Behind the face of a server cover, a sliding catch and its two springs need a back wall that takes a finger's inward push, 100 N at worst, and lets the catch slide 4 mm. With the cover's right end face and mid-height as datum, three 5 mm bosses with 2 mm pilots end level with each other, 0.3 mm behind the catch: two lie 32 mm to the left at heights ±15.5, one 8 mm to the left at mid-height. The end wall's inside is 2.2 mm from the datum, the side walls' insides are at heights ±19.3, and a lock's turning washer reaches to within 37 mm of the datum; we build 20,000 a year.

A flat plate does this job, since the bosses already set the catch's play. I take galvanised steel, 1.21 mm thick. Loaded midway between the screws, 24 mm apart lengthwise, it bends as a strip 38.2 mm wide: 100 x 24 / 4 = 600 Nmm over a section modulus of 9.3 mm³, or 64 MPa, which is less than half of what mild sheet bears.

The plate measures 33.5 x 38.2 mm. That covers the catch and both springs, leaves 0.2 mm or more to the walls, and stops 1 mm short of the lock's washer. Three 2.9 mm holes pass 2.5 mm screws, with at least 2.1 mm of metal outside them.

Outline and holes are cut in one stroke of a compound die. The plate is then tumbled, so that no burr scrapes the sliding plastic.

CAD program (CadQuery, mm):

```python
"""Latch cover. Keeps the slider and its springs in their guides.

x = 0 lies 217 mm to the left of the right end face, y = 0 at mid-height; z runs from the plate's back toward the slider.
"""

import cadquery as cq

HEIGHT = 43
WALL = 2
PLAY = 0.2
INSIDE_Y = HEIGHT / 2 - WALL - 2 * PLAY  # half the height of slider and cover
PLATE_R = 1.5
COVER_X = (181, 214.5)
COVER_T = 1.21
SCREW_HOLE = 2.9
SEAT_SCREW_X, SEAT_SCREW_Y, FORK_X = 185, 15.5, 209  # the bosses on the springs' seats and in the slider's fork
COVER_SCREWS = [(SEAT_SCREW_X, SEAT_SCREW_Y), (SEAT_SCREW_X, -SEAT_SCREW_Y), (FORK_X, 0)]

cover = (
    cq.Workplane("XY")
    .center(sum(COVER_X) / 2, 0)
    .rect(COVER_X[1] - COVER_X[0], 2 * INSIDE_Y)
    .extrude(COVER_T)
    .edges("|Z")
    .fillet(PLATE_R)
)
screw_holes = cq.Workplane("XY").pushPoints(COVER_SCREWS).circle(SCREW_HOLE / 2).extrude(COVER_T)

result = cover.cut(screw_holes)
```
